Design the camshaft's half of an Oldham coupling, which also tells the controller where the shaft is.

Datum: an E-clip's outer face on the 6 mm shaft. The shaft runs on 4.6 from there, with a flat 2.2 from its axis. The bought disc begins at 5.1; it is acetal, 12 across, with a slot 3 wide and 2 deep and a 5.2 hole. Peak torque is 0.75 N m, and the disc must be free to slide along its slot.

A Hall switch looks at the hub from the side, 8.5 from the axis and centred 2.5 from the datum. Seen from the disc, the shaft turns anticlockwise, and in its home position its flat faces 90° anticlockwise from the switch. It needs a 3 × 2 magnet for home, whose centre passes 18° after the shaft's home position, then four 2 × 1 magnets, each 72° after the last. The magnets should pass within 1.5 mm of the switch. The housing also begins at 8.5. One per instrument, 100 a year.

The hub is 15 mm across, wider than the 12 mm disc, because of the switch. It passes 1 mm away; the magnets lie 0.2 below the surface, so they pass at 1.2. At 12 across the gap would be 2.5 before any recess.

The body is 5 long, stops on the clip and leaves the disc 0.1 of float. A tongue 2.95 wide and 2 high slides in the slot. It touches the disc from about 3 to 6 mm radius on each side: 0.75 N m over 9 mm is 83 N, on 3 × 1.9 mm, or about 15 MPa on the acetal.

An M3 set screw bears on the shaft's flat. It sits midway between two magnets, 36° from each, so their seats don't meet.

I turn it in 303 stainless, which takes the thread and barely disturbs the magnets' field. The tongue is then milled, and a jig places the thread and the five seats.

CAD program (CadQuery, mm):

```python
"""Coupling. Its tongue slides in the Oldham disc, so that the gearbox takes no side load. Its five magnets pass the home sensor."""

import math

import cadquery as cq

M3 = 3
LEAD_IN = 0.3                               # chamfer on bores and shaft ends
PRINT_PLAY, RUN_PLAY = 0.2, 0.05            # at printed faces, in reamed bores
SHAFT_D = 6
CAM_T = 2.5
CAM_HUB_L = 2
CAM_STEP = 72
SPACER_L = 14
RING_GAP = 2.2
INNER_CAM_X = SPACER_L / 2 + CAM_HUB_L + CAM_T / 2
OUTER_CAM_X = INNER_CAM_X + CAM_T + RING_GAP
CAM_XS = (-OUTER_CAM_X, -INNER_CAM_X, INNER_CAM_X, OUTER_CAM_X)
COUPLING_D, COUPLING_L = 15, 5              # the camshaft's hub of an Oldham coupling, which carries the index marks
TONGUE_W = 3
TONGUE_H = 2
HOME_MAGNET, INDEX_MAGNET = (3, 2), (2, 1)  # a wide mark for home and a narrow one for each cam's stop
MARK_LAG = 18                               # from the sensor to the middle of the home mark, whose edge trips it
MARKS = [(-MARK_LAG - n * CAM_STEP, INDEX_MAGNET if n else HOME_MAGNET) for n in range(len(CAM_XS) + 1)]


def oldham_hub(diameter, length, shaft, turn):
    """A hub with its tongue on top, turned so far from the set screw, which lies toward +y."""
    set_screw = (
        cq.Workplane("XZ", origin=(0, 0, length / 2))
        .circle(M3 / 2)
        .extrude(-diameter / 2)
    )
    return (
        cq.Workplane("XY")
        .circle(diameter / 2)
        .circle((shaft + RUN_PLAY) / 2)
        .extrude(length + TONGUE_H)
        .faces("|Z")
        .edges()
        .chamfer(LEAD_IN)
        .copyWorkplane(cq.Workplane("XY", origin=(0, 0, length)))
        .polarArray((TONGUE_W - RUN_PLAY + diameter) / 2, turn, 360, 2)
        .rect(diameter, diameter)
        .cutBlind(TONGUE_H)
        .cut(set_screw)
    )


def mark_place(angle):
    """The mouth of a magnet's seat in the coupling."""
    x, y = math.cos(math.radians(angle)), math.sin(math.radians(angle))
    return cq.Plane(
        origin=(x * COUPLING_D / 2, y * COUPLING_D / 2, COUPLING_L / 2),
        xDir=(-y, x, 0),
        normal=(x, y, 0),
    )


coupling = oldham_hub(COUPLING_D, COUPLING_L, SHAFT_D, 90)
for angle, (diameter, depth) in MARKS:
    seat = cq.Workplane(mark_place(angle)).circle(diameter / 2 + RUN_PLAY * 0 + PRINT_PLAY if False else (diameter + 2 * RUN_PLAY) / 2)
    coupling = coupling.cut(seat.extrude(-(depth + PRINT_PLAY)))

result = coupling
```
